The service hatch at the robot's back needs something to close against and screw into along its lower edge. 300 a year. Datum: floor between the drive wheels, X forward, Z up.

The rear cover is a 3 mm ABS shell. Its inner face is at x = -261 in the middle and curves forward by 8 mm at y = ±134. The opening is 249.6 mm wide, and its lower edge is at z = 259.2. The hatch lies flush in it, equally thick, with its lower edge at z = 260. Two M4 screws come through the hatch at y = ±105, z = 281, and fitters undo them at every battery change.

The battery, 165 mm wide, slides out over this part with its underside at z = 271. Somebody may push on the hatch with 75 N. Nothing may show from outside.

It is a curved strip bonded behind the shell, 268 mm wide and just under 9 mm thick. Its outer face follows the shell's inner face, less 0.15 mm for the adhesive. That curve differs at every height, which a print follows at no extra cost. PETG is printed on the long edge, where it lies flat.

The battery shapes the top. Over the middle 186 mm the strip ends at z = 266, 5 mm below the pack. It still stands 6 mm up behind the hatch, as a stop against a push. At both ends it rises to 291 to surround the screws.

Below the opening, 13 mm of height is bonded to the shell, and 9 mm more at each side.

Plastic threads would wear out with every battery change. Each screw therefore has a 5 mm hole for a brass M4 insert, 8 mm long, which the thickness just houses.

The model, in build123d:

```python
"""Hatch ledge lower."""

import math
from functools import cache
from build123d import *

CORNERS = ((1, 1), (1, -1), (-1, 1), (-1, -1))
WALL = 3  # vacuum-formed shells
BOND = 0.15  # glue line
DRAFT = 3
SKIRT = [
    (120, -263, 247, 207, 5, 2.5),
    (230, -264, 253, 211, 5, 2.5),
    (320, -262, 254, 213, 5, 2.5),
    (410, -256, 246, 212, 5, 2.5),
    (490, -249, 231, 208, 5, 2.45),
    (565, -240, 211, 201, 4.8, 2.4),
    (640, -229, 183, 189, 4.6, 2.35),
    (715, -216, 146, 172, 4.4, 2.3),
    (770, -203, 107, 152, 4, 2.25),
    (815, -186, 62, 127, 3.6, 2.2),
]
SKIRT_SPLIT = 0  # the seam lies on the widest line
HATCH_W = 248
HATCH_H = 308
HATCH_Z = 414
HATCH_SCREWS = (210, 266)
INSERT_D = 5


def blend(rows, count):
    """Rows at even steps on smooth curves through the given ones."""
    steps = [math.dist(a[:4], b[:4]) for a, b in zip(rows, rows[1:])]
    rates = [[(v - u) / h for u, v in zip(a, b)] for a, b, h in zip(rows, rows[1:], steps)]
    between = [[(p * k + q * h) / (h + k) for p, q in zip(a, b)] for a, b, h, k in zip(rates, rates[1:], steps, steps[1:])]
    slopes, out = [rates[0], *between, rates[-1]], []
    for i in range(count):
        s, k = i * sum(steps) / (count - 1), 0
        while k < len(steps) - 1 and s > steps[k]:
            s, k = s - steps[k], k + 1
        t, h = s / steps[k], steps[k]
        weights = ((1 + 2 * t) * (1 - t) ** 2, t * t * (3 - 2 * t), t * (1 - t) ** 2 * h, t * t * (t - 1) * h)
        out.append([sum(w * v for w, v in zip(weights, four)) for four in zip(rows[k], rows[k + 1], slopes[k], slopes[k + 1])])
    return out


def outline(row, split, count=48):
    """Points round one row. With a split, both halves lean in from that parting plane by the draft."""
    z, back, front, half, full_back, full_front = row
    middle, lean = ((back + front) / 2, 0) if split is None else (split, math.tan(math.radians(DRAFT)))
    points = []
    for k in range(count):
        c, s = math.cos(k * math.tau / count), math.sin(k * math.tau / count)
        depth, n = (front - middle, full_front) if c > 0 else (middle - back, full_back)
        r = (abs(c) ** n + abs(s) ** n) ** (-1 / n)
        points.append(Vector(middle + depth * r * c, (half - lean * abs(depth * r * c)) * r * s, z))
    return points


def lofted(rows, inset=0, split=None, count=22):
    """A smooth solid along Z through the rows, with its surface moved in by the inset."""
    rings, sections = [outline(row, split) for row in blend(rows, count)], []
    for i, ring in enumerate(rings):
        below, above, points = rings[max(i - 1, 0)], rings[min(i + 1, count - 1)], []
        for j, point in enumerate(ring):
            normal = (ring[(j + 1) % len(ring)] - ring[j - 1]).cross(above[j] - below[j]).normalized()
            if i in (0, count - 1):
                normal = Vector(normal.X, normal.Y, 0) / (1 - normal.Z**2)
            points.append(point - normal * inset)
        sections.append(Wire([Edge.make_spline(points, periodic=True, parameters=list(range(len(points) + 1)))]))
    return Solid.make_loft(sections)


def block(x, y, z, mode=Mode.ADD):
    """A box between two values on each axis."""
    with Locations((sum(x) / 2, sum(y) / 2, sum(z) / 2)):
        Box(abs(x[1] - x[0]), abs(y[1] - y[0]), abs(z[1] - z[0]), mode=mode)


def both(size):
    return (-size, size)


def pierce(places, d, length=16):
    """Holes through a wall, each along the Z of its place."""
    with Locations(*places):
        Cylinder(d / 2, length, mode=Mode.SUBTRACT)


def facing(point, z_dir, x_dir=None):
    return Plane(origin=point, x_dir=x_dir, z_dir=z_dir).location


def spot(body, start, way):
    """Where a line from inside leaves a body: Z along the outward normal, X level."""
    point, normal = max(body.find_intersection_points(Axis(start, way)), key=lambda hit: hit[0].dot(Vector(way)))
    return facing(point, normal, Vector(0, 0, 1).cross(normal))


@cache
def skirt_body(inset=0):
    return lofted(SKIRT, inset, SKIRT_SPLIT)


@cache
def hatch_seats():
    return [spot(skirt_body(), (0, b * HATCH_SCREWS[0] / 2, HATCH_Z + a * HATCH_SCREWS[1] / 2), (-1, 0, 0)) for a, b in CORNERS]


way = -1

screws, edge = HATCH_Z + way * HATCH_SCREWS[1] / 2, HATCH_Z + way * HATCH_H / 2
with BuildPart() as ledge:
    block((-300, -200), both(HATCH_W / 2 + 10), (screws - way * 10, edge + way * 14))
    block((-300, -200), both(HATCH_SCREWS[0] / 2 - 12), (HATCH_Z, edge - way * 6), Mode.SUBTRACT)
    add(skirt_body(WALL + BOND), mode=Mode.INTERSECT)
    add(skirt_body(WALL + 9), mode=Mode.SUBTRACT)
    pierce([seat for seat in hatch_seats() if (seat.position.Z - HATCH_Z) * way > 0], INSERT_D, 40)

result = ledge.part
```
